A roof rig for cleaning silos stands over a 610 mm square manhole on two parallel rails, 530 mm apart between centres, with their undersides 15 mm above the roof. Measured along each rail from its middle, feet are bolted on underneath at ±400 mm with M10 bolts in 16 mm sleeves, 60 mm wide cross members meet the inner face at ±225 mm and ±475 mm, a 60 mm wide pad for the slewing ring is welded on top at 0, hold-down straps with a 61 mm opening slip over at ±285 mm, and a castor's plate meets one end. If the cleaning head catches, a rail takes 16 kN, to be taken as equal thirds at 0 and ±225 mm; it works outdoors, and 80 are needed a year.

The rail is a beam between its feet, 800 mm apart. Three loads of 5.3 kN give 5.3 × 0.8 / 4 + 5.3 × 0.175 = 2.0 kN m at the middle, just where the ring's pad is welded on.

I use 60 × 60 × 6 mm box tube in 6061-T6, which needs no paint and keeps the rig light. Its section modulus of 21,250 mm³ brings the stress to 94 MPa, under the roughly 115 MPa that welded 6061 bears. A 3 mm wall would see about 160 MPa. The 60 mm size also fits the straps and matches the cross members, so the welds lie on flat faces.

The tube is sawn to 1,010 mm, flush with the outer cross members. A jig sets the two 16.2 mm cross holes. They pass both walls, so that sleeves can be welded in and the foot bolts cannot crush the tube.

CAD program (FreeCAD, mm):

```python
"""Base rail: z runs along it from one end, so that its middle lies at z = 505, and x points up."""

import FreeCAD as App
import Part
from FreeCAD import Vector

X = Vector(1, 0, 0)
CRUSH = {6: (10, 1.5), 10: (16, 2.5)}  # tubes that carry a bolt through a hollow section: diameter, wall
CRUSH_HOLE = {size: d + 0.2 for size, (d, _) in CRUSH.items()}
BASE_L = 1010
BASE_TUBE = 60
HEAVY_WALL = 6
FOOT_X = 400


def box(w, length, r=0):
    """A square bar along z, centred on the axis, with its long edges rounded."""
    bar = Part.makeBox(w, w, length, Vector(-w / 2, -w / 2, 0))
    if r:
        long_edges = [e for e in bar.Edges if abs(e.BoundBox.ZLength - length) < 0.01]
        bar = bar.makeFillet(r, long_edges)
    return bar


SIDES = (-1, 1)

piece = box(BASE_TUBE, BASE_L, r=2).cut(box(BASE_TUBE - 2 * HEAVY_WALL, BASE_L))
for s in SIDES:
    start = Vector(BASE_TUBE / 2, 0, BASE_L / 2 + s * FOOT_X)
    piece = piece.cut(Part.makeCylinder(CRUSH_HOLE[10] / 2, BASE_TUBE, start, -X))

result = piece
Part.show(result)
```
